- Holds a front caster wheel of an 11.8 kg robotic mower and lets it swivel freely and trail by itself.
- Heights are above the ground, on the swivel axis.
- Stem: steel, 9.96 mm, knurled. Its 15 mm head, 3 mm thick, seats at 74 mm from below. The fork must turn with it.
- Above: a bush flange, 18 mm across, at 104 mm carries the load. The mower's floor is at 90 mm.
- A ring magnet, 35 × 20 × 5 mm, lies round the axis with its underside at 97 mm.
- Wheel: 70 mm across, 40 mm wide, with a 1.6 mm washer on each side and a 7.94 mm axle.
- The tyre must sweep no more than 60 mm from the swivel axis.
- Load: 58 N upward or sideways at the ground.
- Wet grass, soil, hosing. 40,000 a year, two per mower.

The tyre may sweep 60 mm and its radius is 35 mm. I set the axle 22 mm behind the swivel, which gives 57 mm and a clear trail. The stem's head then passes 4 mm from the tyre.

The fork is moulded in glass-filled nylon for stiffness. Its legs are about 3.6 mm thick at the axle and leave 0.3 mm beside each washer. If one leg takes the whole 58 N sideways, 48 mm below the crown, its section of 49 × 4.4 mm is bent to about 18 MPa.

The crown ends at 87 mm, under the floor. From it a boss rises to the bush flange, and four ribs round it carry the magnet. The stem's bore is formed by a core pin from each end. Straight crush ribs at 9.85 mm grip the knurl, so nothing is bored afterwards. Two slides form the 8.2 mm axle holes.

The part in CadQuery (millimetres):

```python
"""Caster fork. About its swivel axis, with z = 0 on the ground."""

import math
import cadquery as cq

DRAFT = 1
TRAIL = 22
CASTER_R = 35
CASTER_WIDTH = 40
STEM_D = 10
STEM_FOOT_Z = 74
CROWN_Z = 87
CASTER_TOWER_Z = 105
LIFT_MAGNET = (20, 35, 5)
LIFT_MAGNET_Z = 97


def lean(length, degrees=DRAFT):
    return abs(length) * math.tan(math.radians(degrees))


def post(root, tip, d, draft=DRAFT):
    """A drafted boss or core pin, d across at its tip."""
    cone = cq.Solid.makeCone(
        d / 2 + lean(tip - root, draft),
        d / 2,
        abs(tip - root),
        cq.Vector(0, 0, root),
        cq.Vector(0, 0, math.copysign(1, tip - root)),
    )
    return cq.Workplane(obj=cone)


def crush_seat(mouth, floor, d, ribs=6, land=0.8):
    """A drafted seat that is moulded to size: its straight crush ribs, d across, grip what is pressed in. They have a lead-in."""
    seat = post(mouth, floor, d + 0.6, 0.55)
    for k in range(ribs // 2):  # each bar makes two opposite ribs
        bar = rib(2 * d, floor, mouth, land)
        seat = seat.cut(bar.rotate((0, 0, 0), (0, 0, 1), 360 / ribs * (k + 0.5)))
    bore = cq.Workplane("XY", origin=(0, 0, min(mouth, floor))).circle(d / 2).extrude(abs(floor - mouth))
    lead_in = post(mouth, mouth + math.copysign(0.6, floor - mouth), d - 0.1, 30)
    return seat.union(bore).union(lead_in)


def rib(length, root, tip, thick, draft=0.6):
    """A drafted rib along x, centred on the axis, thick at its tip."""
    spread = 2 * lean(root - tip, draft)
    return (
        cq.Workplane("XY", origin=(0, 0, tip))
        .rect(length, thick)
        .workplane(offset=root - tip)
        .rect(length + spread, thick + spread)
        .loft(ruled=True)
    )


FORK_HALF, FORK_BORE, FORK_TOP_Z = CASTER_WIDTH / 2 + 5.9, STEM_D - 0.15, CASTER_TOWER_Z - 1

leg = [(-14, CROWN_Z), (-13.9, CROWN_Z - 5), (TRAIL - 6, CASTER_R - 10), (TRAIL + 11, CASTER_R - 10), (TRAIL + 13, CROWN_Z)]
front = [
    (-FORK_HALF + 0.55, 20),
    (-FORK_HALF + 3.9, 20),
    (-FORK_HALF + 4.4, CROWN_Z - 4),
    (FORK_HALF - 4.4, CROWN_Z - 4),
    (FORK_HALF - 3.9, 20),
    (FORK_HALF - 0.55, 20),
    (FORK_HALF, CROWN_Z),
    (-FORK_HALF, CROWN_Z),
]

side_body = (
    cq.Workplane("YZ", origin=(-40, 0, 0))
    .polyline(leg).close()
    .extrude(80)
    .edges("|X and <Z").fillet(9)
)
front_body = (
    cq.Workplane("XZ", origin=(0, 60, 0))
    .polyline(front).close()
    .extrude(90)
    .edges("|Y").edges(">>Z[-2]").fillet(2)
)
fork = side_body.intersect(front_body)

fork = fork.union(post(CROWN_Z, FORK_TOP_Z, LIFT_MAGNET[0] - 0.5, 0.6))
fork = fork.union(post(CROWN_Z - 1, STEM_FOOT_Z, 17.4))
for angle in (45, 135):  # they carry the lift magnet
    fork = fork.union(rib(28, CROWN_Z, LIFT_MAGNET_Z, 2.4).rotate((0, 0, 0), (0, 0, 1), angle))
fork = fork.union(rib(2 * (FORK_HALF - 3), CROWN_Z - 2, STEM_FOOT_Z + 2, 2.4))

for end in (STEM_FOOT_Z, FORK_TOP_Z):  # they grip the stem's knurl
    fork = fork.cut(crush_seat(end, (STEM_FOOT_Z + FORK_TOP_Z) / 2, FORK_BORE))

axle = cq.Workplane("YZ", origin=(-35, TRAIL, CASTER_R)).circle(4.1).extrude(70)
result = fork.cut(axle)
```
